On each wing of a drone that stands nose-up, a housing carries the motor and shelters its controller. The datum is the housing's axis at the propeller seat, with distances measured down from there. The motor, 42 mm across, leans 7° to the belly about that point. Its mounting plate rests 27.5 mm down on four M2 screws at 23.2 mm radius: at both sides (0° and 180°) and 45° from them toward the belly. The controller's plug, 16 x 7 x 8 mm, sits 9 mm to the belly side of the motor's axis with its top 68 mm down. The wing offers a 2 mm thick rib in the axis plane, from 68 to 115 mm down and from 9 mm behind the axis. Thrust is 19 N, torque 0.34 N·m. The controller needs cooling air, and rain must run out. Build 120 a year.

Air has to come in and water has to get out, so one path serves both. Each enters through the ring round the motor, 5 mm wide at the rim, passes the controller and leaves by three vents on the belly side. Inside, a floor sloping at 30° ends at the foot of the vents, so rain does not collect.

The body is a 54 mm cylinder that closes in a parabolic cone, with 1 mm walls. It is printed in PA12, since the leaning seats, the sloping floor and the plug's pocket would be hard to mould in one piece. The rim is cut square to the motor.

Four pads carry heat-set M2 inserts under the plate. Two cheeks, each 1.2 mm thick, grip the wing's rib with 0.1 mm of glue on each side. They share several hundred square millimetres of bond, so 19 N means less than 0.1 MPa.

The model, in CadQuery:

```python
"""Nacelle. Air and rain enter round the motor's bell, pass the controller and leave by the three vents. Its rim is square to the motor."""

import math

import cadquery as cq

BOND = 0.1  # glue line
FIT = 0.2  # play round printed and cut pieces
MOTOR_RIB_T = 2
MOTOR_CANT = 7
NACELLE_D, NACELLE_TOP, NACELLE_SHOULDER, NACELLE_POINT = 54, 505, 455, 410
NACELLE_WALL = 1
VENT_Z, VENT_W, VENT_STEP, VENT_DEPTH = (449, 423.5), (11, 2), 45, 17
KEEL_END, KEEL_Y = 392, (9, 22)  # y from the nacelle's axis
FLOOR_Y, FLOOR_SLOPE, FLOOR_SOLID = -13, 30, -3  # its floor sheds rain through the vents
MOTOR_SEAT = 507  # z of the bell's propeller seat
MOTOR_H = 25
PLATE_T = 2.5
PLATE_ARM = 7
PLATE_SCREWS = 23.2
PLATE_ARMS = (0, 180, 225, 315)
ESC_AT = (-9, 439)
ESC_PLUG = (16, 7, 8)
ADAPTER_H = 7
FRAME_T = 1.2
INSERT_L = 4
SIDES = (-1, 1)
CANT = (0, 0, MOTOR_SEAT), (1, 0, MOTOR_SEAT), MOTOR_CANT  # turns the motor's frame into the nacelle's
MOTOR_Z = MOTOR_SEAT - MOTOR_H
PLATE_Z = MOTOR_Z - PLATE_T
FAR = 700  # beyond every piece
ANY = (-FAR, FAR)


def about(middle, size):
    return middle - size / 2, middle + size / 2


def block(x, y, z):
    """A box between two x, two y and two z."""
    size = [abs(b - a) for a, b in (x, y, z)]
    return cq.Workplane("XY").box(*size).translate(tuple(sum(v) / 2 for v in (x, y, z)))


def nacelle_body(wall=0.0):
    """The nacelle's outline, turned about its axis: a cylinder and a parabolic cone."""
    r, top, point = NACELLE_D / 2 - wall, MOTOR_SEAT + ADAPTER_H, NACELLE_POINT + 1.5 * wall
    return (
        cq.Workplane("XZ")
        .moveTo(0, point)
        .lineTo(0, top)
        .lineTo(r, top)
        .lineTo(r, NACELLE_SHOULDER)
        .bezier([(r, NACELLE_SHOULDER), (r, (NACELLE_SHOULDER + point) / 2), (0, point)])
        .close()
        .revolve(360, (0, 0, 0), (0, 1, 0))
    )


def plate_holes():
    turns = [math.radians(turn) for turn in PLATE_ARMS]
    return [(PLATE_SCREWS * math.cos(turn), PLATE_SCREWS * math.sin(turn)) for turn in turns]


y, foot = ESC_AT
floor = cq.Workplane("XY", origin=(0, FLOOR_Y, VENT_Z[1])).transformed(rotate=(FLOOR_SLOPE, 0, 0))
sump = floor.rect(FAR, FAR).extrude(-FAR).cut(block(ANY, (FLOOR_SOLID, FAR), ANY))

# in the motor's frame
seats = block(
    about(0, ESC_PLUG[0] + 2 * FRAME_T), about(y, ESC_PLUG[1] + 2 * FRAME_T), (foot - ESC_PLUG[2] - 4, foot - 1)
)
seat = (
    cq.Workplane("XY", origin=(0, 0, PLATE_Z))
    .center(PLATE_SCREWS + PLATE_ARM, 0)
    .slot2D(3 * PLATE_ARM - 2 * FIT, PLATE_ARM - 2 * FIT)
    .extrude(-INSERT_L - 3)
)
for turn in PLATE_ARMS:
    seats = seats.union(seat.rotate((0, 0, 0), (0, 0, 1), turn))

# likewise
bores = (
    cq.Workplane("XY", origin=(0, 0, PLATE_Z))
    .pushPoints(plate_holes())
    .circle(3 / 2)
    .extrude(-INSERT_L - 1)
    .union(block(about(0, ESC_PLUG[0] + 2 * BOND), about(y, ESC_PLUG[1] + 2 * BOND), (foot - ESC_PLUG[2], foot)))
    # the plug's leads run on into the wing
    .union(block(about(0, ESC_PLUG[0] - 2), about(y, ESC_PLUG[1] - 2), (KEEL_END, foot)))
    .union(block(ANY, ANY, (NACELLE_TOP, FAR)))
)

room = (
    nacelle_body(NACELLE_WALL)
    .cut(floor.rect(FAR, FAR).extrude(-FRAME_T))
    .cut(sump)
    .cut(seats.rotate(*CANT))
)

nacelle = nacelle_body()
for s in SIDES:  # two cheeks grip the motor rib
    cheek = (s * (MOTOR_RIB_T / 2 + BOND), s * (MOTOR_RIB_T / 2 + BOND + FRAME_T))
    nacelle = nacelle.union(block(cheek, KEEL_Y, (KEEL_END, foot + 1)))
nacelle = nacelle.cut(room).cut(bores.rotate(*CANT))
rim = nacelle.faces("%PLANE").faces(">Z").val()
nacelle = nacelle.newObject(rim.innerWires()[0].Edges()).chamfer(0.3)

vent = (
    cq.Workplane("XZ", origin=(0, -NACELLE_D / 2 - 1, 0))
    .polyline(
        [
            (-VENT_W[0] / 2, VENT_Z[0]),
            (-VENT_W[1] / 2, VENT_Z[1]),
            (VENT_W[1] / 2, VENT_Z[1]),
            (VENT_W[0] / 2, VENT_Z[0]),
        ]
    )
    .close()
    .extrude(-VENT_DEPTH)
    .edges("|Y")
    .fillet(0.8)
)
for turn in (-VENT_STEP, 0, VENT_STEP):
    nacelle = nacelle.cut(vent.rotate((0, 0, 0), (0, 0, 1), turn))

result = nacelle
```
